Before the spindle of a collet indexer can turn, its index pin has to be lifted. The operator's fingers do this by squeezing a lever that turns a small pinion. Design that lever.
- The pinion's shaft is 12 mm across. A 7.00 mm hole runs right through it, square to its axis, 10 mm outside the boss that carries the shaft.
- The lever swings 32° toward a flat bar held in the same hand, until its shaft meets a stop. The bar's near face is 6 mm from the hole's centre, measured along the shaft. The two must pass without touching.
- The bar ends about 90 mm from the shaft's axis, and the fingers need the lever up to there.
- At full lift, the pin's spring pushes with 80 N at the pinion's 4.8 mm radius.
- The lever must not work loose over years of use.
- Wet hands, coolant and chips.
- Quantity: 500 a year.

The fingers have little to overcome: 80 N × 4.8 mm / 94 mm is about 4 N at the lever's tip. A plain round rod is enough, turned in 42CrMo4 that is bought quenched and tempered.

Its diameter is limited by the bar. At 8 mm it passes with 2 mm to spare. It stands 88 mm out of the shaft, so its tip is 94 mm from the axis, just beyond the end of the bar.

The inner end is a spigot of 7.03 mm, pressed into the 7.00 mm hole, so no screw can shake loose. A 1 mm taper leads it in. The shoulder where the rod steps up to 8 mm sets the depth. At 11 mm long, the spigot fills nearly the whole hole and stays about 1 mm below the far side. Lifting the pin bends the rod at the shoulder with only about 4 N × 88 mm / 34 mm³ = 10 MPa. The hand can squeeze much harder once the shaft is at its stop: 200 N at the tip gives 200 N × 88 mm / 34 mm³, or about 520 MPa. In this size the steel yields at about 900 MPa, so the rod stays straight.

The outer end has a 0.8 mm chamfer, since fingers slide over it.

The part in FreeCAD (millimetres):

```python
"""Release rod. z = 0 is the shoulder, 6 mm from the shaft's axis, and +z points to the tip."""

import FreeCAD as App
import Part
from FreeCAD import Vector

ROD_D = 8
ROD_L = 88
ROD_SPIGOT_D = 7
ROD_SPIGOT_L = 11


def section(outside, inside=()):
    """Half section of a round piece; both outlines are (diameter, height), from the bottom up."""
    inside = inside or [(0, outside[0][1]), (0, outside[-1][1])]
    points = [Vector(d / 2, 0, z) for d, z in [*outside, *reversed(inside)]]
    return Part.Face(Part.makePolygon(points + points[:1]))


ROD_OUTSIDE = [(ROD_SPIGOT_D - 0.6, -ROD_SPIGOT_L), (ROD_SPIGOT_D + 0.03, 1 - ROD_SPIGOT_L), (ROD_SPIGOT_D + 0.03, 0),
               (ROD_D, 0), (ROD_D, ROD_L - 0.8), (ROD_D - 1.6, ROD_L)]

rod = section(ROD_OUTSIDE).revolve(Vector(0, 0, 0), Vector(0, 0, 1), 360)

result = rod
Part.show(result)
```
